In a small greased gearbox, a motor pinion and the first reduction wheel are too far apart to mesh, and one gear has to bridge them without changing the ratio. The pinion has 10 teeth with profile shift +0.3 and lies 8.0 mm from this gear's axis; the wheel has 40 teeth with shift −0.3 and lies 13.76 mm from it; both are PA6, module 0.4. The gear turns on a fixed 2 mm steel pin between supports 2.9 mm apart, with the pinion at up to 8,200 rpm and 6.5 mN m, and 3,000 are needed a year.

Thirty teeth with a profile shift of −0.3 satisfy both centre distances: 0.4 × (20 + 0.3 − 0.3) = 8.0 mm and 0.4 × (35 − 0.6) = 13.76 mm. The gear then turns at up to 2,730 rpm.

Acetal runs against PA6 on both sides, so no tooth meets its own material, and it also suits the steel pin. Moulding forms teeth and bore together.

The face is 2.5 mm wide, leaving 0.2 mm at each support. The pinion's 6.5 mN m at 2 mm radius gives 3.3 N on a tooth. At the tip it acts 0.84 mm above a root that the negative shift leaves only 0.62 mm thick. Over 2.5 mm of face, 6 × 3.3 × 0.84 / (2.5 × 0.62²) is about 17 MPa. That is under a third of the 60 MPa or so at which acetal yields, which leaves room for the bending both ways that this gear's teeth take in every turn.

A ring-shaped recess 1 mm deep thins the web to 1.5 mm, close to the 1.1 mm of hub and rim, so the gear cools evenly. The bore is 2.15 mm, with a lead-in on the recessed side.

CAD program (CadQuery, mm):

```python
"""First idler."""

import math
import cadquery as cq

LEAD_IN = 0.3
IDLER = (30, 0.4, -0.3)
PRESSURE_ANGLE, BACKLASH = 20, 0.16  # degrees; modules
GEAR_BORE = 2.15
GEAR_HUB_D = 4
STAGE_1 = (-11.5, -9)


def polar(r, angle):
    return r * math.cos(math.radians(angle)), r * math.sin(math.radians(angle))


def teeth(gear, z):
    """Involute outline with a tooth on +x."""
    count, module, shift = gear
    alpha = math.radians(PRESSURE_ANGLE)
    pitch_r = module * count / 2
    base_r, tip_r, root_r = pitch_r * math.cos(alpha), pitch_r + module * (1 + shift), pitch_r - module * (1.25 - shift)
    involute = lambda a: math.tan(a) - a
    half = lambda r: math.degrees((math.pi / 2 + 2 * shift * math.tan(alpha) - BACKLASH / 2) / count + involute(alpha) - involute(math.acos(min(base_r / r, 1))))
    start_r = max(base_r, root_r)
    middle_r = (start_r + tip_r) / 2
    at = lambda r, side, k: polar(r, 360 * k / count + side * half(r))

    outline = cq.Workplane("XY", origin=(0, 0, z)).moveTo(*at(root_r, -1, 0))
    for k in range(count):
        if k > 0:
            outline = outline.lineTo(*at(root_r, -1, k))
        if start_r > root_r:
            outline = outline.lineTo(*at(start_r, -1, k))
        outline = (
            outline.threePointArc(at(middle_r, -1, k), at(tip_r, -1, k))
            .lineTo(*at(tip_r, 1, k))
            .threePointArc(at(middle_r, 1, k), at(start_r, 1, k))
        )
        if start_r > root_r:
            outline = outline.lineTo(*at(root_r, 1, k))
    return outline.close()


def toothed(gear, z0, z1):
    """Feature: a ring of teeth from z0 to z1."""
    return teeth(gear, z0).extrude(z1 - z0)


def turned(points):
    """A polygon of (radius, z) points, revolved about the z axis."""
    return cq.Workplane("XZ").polyline(points).close().revolve(360, (0, 0), (0, 1))


def dish(d0, d1, z, depth):
    """Feature: a ring-shaped recess that thins a wheel's web."""
    return turned([(d0 / 2, z), (d0 / 2 + 0.2, z + depth), (d1 / 2 - 0.2, z + depth), (d1 / 2, z)])


def shaft_hole(mouth, end, d=GEAR_BORE):
    """Feature: a plain bore, with a lead-in at z = mouth."""
    return turned([(0, mouth), (d / 2 + LEAD_IN, mouth), (d / 2, mouth + LEAD_IN), (d / 2, end), (0, end)])


result = (
    toothed(IDLER, *STAGE_1)
    .cut(dish(GEAR_HUB_D + 0.4, 8.6, STAGE_1[0], 1))
    .cut(shaft_hole(*STAGE_1))
)
```
